A wafer chuck must be set parallel to its stage by hand. This plate carries the chuck and tilts with it. Sizes are from the chuck's axis; x points right, y back, and angles run anticlockwise from x.

- 1 mm below lies a foot, 105 mm across. At 115, 225 and 335° it has hard seats at radius 43 for M5 x 0.5 adjusting screws, and M4 threads at radius 30 for sprung screws that pull with 200 N each.
- Above stand four spacers, 13 mm across, with M4 threads in their ends, at radius 41 and 0, 90, 180 and 270°.
- A 20 N fixture may stand at the chuck's rim, 101 mm out, without lifting the plate.
- The plate joins an earth lug (M3, at x -8, y 8) to an earthed bracket (M3, at x -37 and -28, y 20).
- 60 a year.

Three screws push and three springs pull, so the plate rests on exactly three points and can't rock. It is a disc 100 mm across, turned and drilled from aluminium 6061-T6. Nickel plating keeps its surface conductive for the earth joint; an anodised one would insulate.

The adjusting screws run in threads cut in the plate itself. With 0.5 mm of pitch, 10° of turn lifts 0.014 mm, which tilts a 200 mm wafer by about 0.05 mm.

A fixture at the rim tips the plate about the line through two adjusting screws, at the nearest 15 mm from the axis: 20 N x 86 mm = 1.7 N m. The spring opposite alone resists with 200 N x 45 mm = 9 N m.

The plate is 9 mm thick. The spacers' screws come from below, and their heads must stay out of the 1 mm gap, so they are sunk 4.4 mm. That leaves 4.6 mm under each head.

CAD program (build123d, mm):

```python
"""Levelling plate. Springs hold it down on three fine screws, which a spanner reaches between the standoffs."""

import itertools
from math import cos, radians, sin
from build123d import *

DOWN = (0, 0, -1)
HERE = Location()
CUT = Mode.SUBTRACT
SQUARE = (0, 90, 180, 270)


def grid(xs, ys, zs):
    return list(itertools.product(*(v if isinstance(v, (tuple, list, range)) else (v,) for v in (xs, ys, zs))))


def polar(r, angle, z=0):
    return (r * cos(radians(angle)), r * sin(radians(angle)), z)


def circle(r, angles, z):
    return [polar(r, angle, z) for angle in angles]


def facing(at, way, x_dir=None):
    return Plane(origin=at, x_dir=x_dir, z_dir=way).location


METRIC = {2: (0.4, 2.4, 3.8, 4.3, 1.5), 3: (0.5, 3.4, 5.5, 6.2, 2.5), 4: (0.7, 4.5, 7, 8, 3), 5: (0.8, 5.5, 8.5, 9.5, 4),
          6: (1, 6.6, 10, 11, 5), 8: (1.25, 9, 13, 14.5, 6), 10: (1.5, 11, 16, 18, 8), 12: (1.75, 13.5, 18, 20, 10)}
HEAD_SINK = 0.4  # a cap head lies this far under the face
LEVEL_T = 9
LEVEL_ANGLES, PUSH_R, PULL_R, PUSH_THREAD = (115, 225, 335), 43, 30, (5, 0.5, 12)
STANDOFF_R = 41
EARTH_LUG = (-8, 8, 0)
TAB_SCREWS = grid((-37, -28), 20, 0)


def turned(profile, mode=Mode.ADD, on=HERE):
    """Revolves an outline of (diameter, z) about z."""
    with BuildSketch(Plane(on * Plane.XZ.location)) as sketch:
        Polygon(*[(d / 2, z) for d, z in profile], align=None)
    revolve(sketch.sketch, Axis.Z.located(on), mode=mode)


def disc(d, zs, bore=0, edge=0, mode=Mode.ADD, on=HERE):
    low, high = zs
    rim = [(d - 2 * edge, low), (d, low + edge), (d, high - edge), (d - 2 * edge, high)] if edge else [(d, low), (d, high)]
    turned([(bore, low), *rim, (bore, high)], mode, on)


def drill(mouths, out, d, depth, on=HERE):
    with Locations([on * facing(mouth, out) for mouth in mouths]):
        Cylinder(d / 2, depth, align=(Align.CENTER, Align.CENTER, Align.MAX), mode=CUT)


def clear(mouths, out, m, depth, on=HERE):
    drill(mouths, out, METRIC[m][1], depth, on)


def counterbore(mouths, out, m, depth, sink=None, on=HERE):
    clear(mouths, out, m, depth, on)
    drill(mouths, out, METRIC[m][3], sink or m + HEAD_SINK, on)


with BuildPart() as part:
    disc(100, (0, LEVEL_T), edge=0.8)
    counterbore(circle(STANDOFF_R, SQUARE, 0), DOWN, 4, LEVEL_T)
    drill(circle(PUSH_R, LEVEL_ANGLES, 0), DOWN, PUSH_THREAD[0], LEVEL_T)
    clear(circle(PULL_R, LEVEL_ANGLES, 0), DOWN, 4, LEVEL_T)
    drill([*TAB_SCREWS, EARTH_LUG], DOWN, 3, LEVEL_T)

result = part.part
```
